- Finger knob for a fine screw on a needle positioner. The operator must be able to set single degrees.
- Datum: the outer face of a round housing, 20 mm across.
- Shaft: 3.95 mm diameter, ending 6.6 mm out, with a flat 1.6 mm from its axis along the last 4 mm.
- On the face: a 16 mm PTFE washer and a 14 mm shim, together 1.8 mm high. A wave washer, 12.6 mm outside, lies on them. The knob must centre it and hold it 0.8 mm high, without adjustment, because that sets the drag.
- A bush flange, 7.9 mm across, stands 2.1 mm out.
- Keep the washers covered. A carriage passes 4.6 mm behind the face.
- A label, 22.2 mm across and 0.25 mm thick, goes on the outer end and should lie below the rim.
- Torque: up to 0.8 N m against the stops, estimated.
- Bare fingers, isopropanol wipes.
- Quantity: 1,000 a year.

Single degrees have to be felt at the rim. At 25.4 mm diameter one degree is 12.7 × π / 180 = 0.22 mm of finger movement, and a straight knurl of 96 grooves gives grip.

The drag must come right without adjustment, so the 4 mm bore is blind and 4 mm deep. Pushed home on the shaft's end, the knob stands 2.6 mm from the housing and leaves the wave washer its 0.8 mm. A 13 mm recess centres that washer. An M3 set screw on the shaft's flat then locks the knob against slipping round.

A skirt of 22 mm bore covers the washers. It reaches 1.6 mm past the housing's face with 1 mm of gap all round, and stays 3 mm short of the carriage.

The outer end has a recess 22.5 mm across and 1 mm deep, so the label lies 0.75 mm below the rim.

The knob is turned from plain 6061-T6 bar and knurled on the lathe. Clear anodising stands up to fingers and isopropanol.

CAD program (FreeCAD, mm):

```python
"""Small knob. Origin on the wave washer's seat, 2.6 mm out from the housing's face; z points outward, to the label."""

import FreeCAD as App
import Part
from FreeCAD import Vector

IN = 25.4
KNOB_THREAD = 3
EDGE = 0.2  # broken edges
JOURNAL_D = 4
WAVE_SEAT_D, WAVE_SEAT_H = 13, 0.5  # centres the wave washer in the knob
HUB_GRIP = 4
KNOB_SCREW_AT = 2.3
KNOB_SCREW_L, KNOB_ACCESS_D = 6, 3.2
SKIRT_D, SKIRT_H = 22, 4.2
SMALL_KNOB_D, SMALL_KNOB_H, SMALL_RECESS = 1 * IN, 10, 1
KNOB_CHAMFER = 0.6
KNURL_DP, KNURL_DEPTH, KNURL_GROOVE_W = 96, 0.3, 0.6  # straight knurl of 96 diametral pitch
LABEL_RECESS_D = 22.5


def seat(d, depth):
    """A flat-bottomed bore with a lead-in, down from the origin."""
    bore = Part.makeCylinder(d / 2, depth, Vector(0, 0, -depth))
    lead_in = Part.makeCone(d / 2, d / 2 + EDGE, EDGE, Vector(0, 0, -EDGE))
    return bore.fuse(lead_in).removeSplitter()


def rib_count(d):
    return round(d / IN * KNURL_DP)


def knurl_grooves(d, z, height):
    """The grooves of a straight knurl, up from z."""
    points = [
        Vector(d / 2 - KNURL_DEPTH, 0, z),
        Vector(d / 2, -KNURL_GROOVE_W / 2, z),
        Vector(d / 2, KNURL_GROOVE_W / 2, z),
    ]
    section = Part.Face(Part.makePolygon(points + points[:1]))
    groove = section.extrude(Vector(0, 0, height))
    count = rib_count(d)
    return [groove.rotated(Vector(0, 0, 0), Vector(0, 0, 1), 360 * i / count) for i in range(count)]


d = SMALL_KNOB_D
height = SMALL_KNOB_H
recess = SMALL_RECESS

piece = Part.makeCylinder(d / 2, height, Vector(0, 0, -SKIRT_H))
piece = piece.makeChamfer(KNOB_CHAMFER, [e for e in piece.Edges if isinstance(e.Curve, Part.Circle)])
piece = piece.cut(knurl_grooves(d, -SKIRT_H, height))

piece = piece.cut(Part.makeCylinder(SKIRT_D / 2, SKIRT_H, Vector(0, 0, -WAVE_SEAT_H - SKIRT_H)))
piece = piece.cut(Part.makeCylinder(WAVE_SEAT_D / 2, WAVE_SEAT_H, Vector(0, 0, -WAVE_SEAT_H)))
piece = piece.cut(Part.makeCylinder(LABEL_RECESS_D / 2, recess, Vector(0, 0, height - SKIRT_H - recess)))
piece = piece.cut(seat(JOURNAL_D, HUB_GRIP).rotated(Vector(0, 0, 0), Vector(1, 0, 0), 180))

# M3 set screw
screw_start = Vector(d / 2, 0, KNOB_SCREW_AT)
inward = Vector(-1, 0, 0)
piece = piece.cut(Part.makeCylinder(KNOB_THREAD / 2, d / 2, screw_start, inward))
piece = piece.cut(
    Part.makeCylinder(KNOB_ACCESS_D / 2, (d - JOURNAL_D) / 2 - KNOB_SCREW_L, screw_start, inward)
)

result = piece.removeSplitter()
Part.show(result)
```
